This part carries the filter under a regulator's valve and guides the valve's piston. Depths are below the port axis.

The body's boss ends at 25 mm, with an M28x1.5 thread reaching up to 15.5 mm. A loose ring, 2 mm thick, must be clamped against the boss; its skirt is 31.4 mm inside. The valve's disc, 17 mm wide, comes down to 19.6 mm. Below it an 11.7 mm piston with an O-ring needs a smooth 12 mm bore, closed at the bottom, with the ring moving between 22.6 and 25.1 mm. A return spring, 6.6 mm wide, stands at 30 mm and pushes with up to 28 N.

The filter tube, 30 x 24 x 22 mm, hangs from 29 to 51 mm. A baffle with an M8 thread, from 41 to 57 mm, clamps it. Air rises inside the tube and needs at least 80 mm².

Wet air at 1.0 MPa, proof 1.5 MPa, can surround the closed bore while that is empty. Quantity: 100,000 a year.

A closed cup for the piston has to stand in the middle of the rising air. I hang it on four ribs inside a threaded ring. Between the 15.8 mm cup and the 23.5 mm ring, less the ribs, 210 mm² stay open, well over 80.

At proof the air lifts the cup with 1.5 × π/4 × 12² = 170 N. The ribs taper from 1.8 to 1.56 mm thick and are 7 mm high within the ring, so they shear with 170 / 47 = 3.6 MPa. That is light work for acetal, which also stands water and gives the O-ring a smooth bore. It is injection moulded, threads included.

The 31 mm flange clamps the loose ring above and seats the filter tube below. The ribs reach 2.5 mm below it, where they centre the tube and take a slotted key. An M8 stud under the cup holds the baffle; it is cored, so that its wall is about 2 mm and doesn't sink. A flat 0.4 mm deep on the flange keeps the gate's stub clear of the skirt.

CAD program (FreeCAD, mm):

```python
"""Filter stem, way up as fitted. z = 0 is the flange's upper face, 27 mm below the port axis."""

import math

import FreeCAD as App
import Part
from FreeCAD import Vector

GATE_FLAT = 0.4
SEAT_BORE = 12
STEM_THREAD = 28
STEM_FLANGE = 31
CUP_FLOOR = -3
BAFFLE_HUB = 16

Z_AXIS = Vector(0, 0, 1)


def spin(*points):
    """Revolves an outline of (radius, height) or (radius, height, corner radius) about the Z axis."""
    corners = [Vector(p[0], 0, p[1]) for p in points]
    bends = []  # start, middle and end of the outline's turn at each corner
    for i, p in enumerate(points):
        corner = corners[i]
        if len(p) == 2:
            bends.append((corner, corner, corner))
            continue
        to_last = (corners[i - 1] - corner).normalize()
        to_next = (corners[(i + 1) % len(corners)] - corner).normalize()
        half = to_last.getAngle(to_next) / 2
        start = corner + to_last * (p[2] / math.tan(half))
        end = corner + to_next * (p[2] / math.tan(half))
        middle = corner + (to_last + to_next).normalize() * (p[2] / math.sin(half) - p[2])
        bends.append((start, middle, end))
    edges = []
    for i, (start, middle, end) in enumerate(bends):
        edges.append(Part.makeLine(bends[i - 1][2], start))
        if len(points[i]) == 3:
            edges.append(Part.Arc(start, middle, end).toShape())
    return Part.Face(Part.Wire(edges)).revolve(Vector(0, 0, 0), Z_AXIS, 360)


def ribs(radius, length, width, z, height, taper):
    """Four ribs around the Z axis, narrowing from z towards z + height."""
    sections = []
    for level, inset in ((z, 0), (z + height, abs(height) * math.tan(math.radians(taper)))):
        x1, x2 = radius - length / 2 + inset, radius + length / 2 - inset
        y = width / 2 - inset
        sections.append(Part.makePolygon([
            Vector(x1, -y, level), Vector(x2, -y, level),
            Vector(x2, y, level), Vector(x1, y, level), Vector(x1, -y, level)]))
    rib = Part.makeLoft(sections, True, True)
    return [rib.rotated(Vector(0, 0, 0), Z_AXIS, angle) for angle in (0, 90, 180, 270)]


stem = spin((11.75, -2), (STEM_FLANGE / 2, -2), (STEM_FLANGE / 2, 0), (STEM_THREAD / 2, 0), (STEM_THREAD / 2, 7.7), (STEM_THREAD / 2 - 0.8, 8.5), (11.87, 8.5))
# a flat on the flange keeps the gate clear of the loose ring's skirt
stem = stem.cut(Part.makeBox(5, 40, 20, Vector(STEM_FLANGE / 2 - GATE_FLAT, -20, -5)))

cup = spin((0, CUP_FLOOR), (SEAT_BORE / 2, CUP_FLOOR, 0.8), (SEAT_BORE / 2 + 0.09, 6.5), (6.4, 7), (7.8, 7), (7.9, -2), (7.85, CUP_FLOOR - 2),
           (4.15, CUP_FLOOR - 2, 1), (4, BAFFLE_HUB - 29), (4, -30), (2.1, -30), (1.85, CUP_FLOOR - 2.5), (0, CUP_FLOOR - 2.5))

# ribs; their lower ends take a slotted key, and centre the filter tube
lower_ribs = ribs(9.75, 4.3, 1.8, -2, -2.5, 1)
upper_ribs = ribs(9.9, 5, 1.8, -2, 7, 1)

result = stem.multiFuse([cup] + lower_ribs + upper_ribs).removeSplitter()
Part.show(result)
```
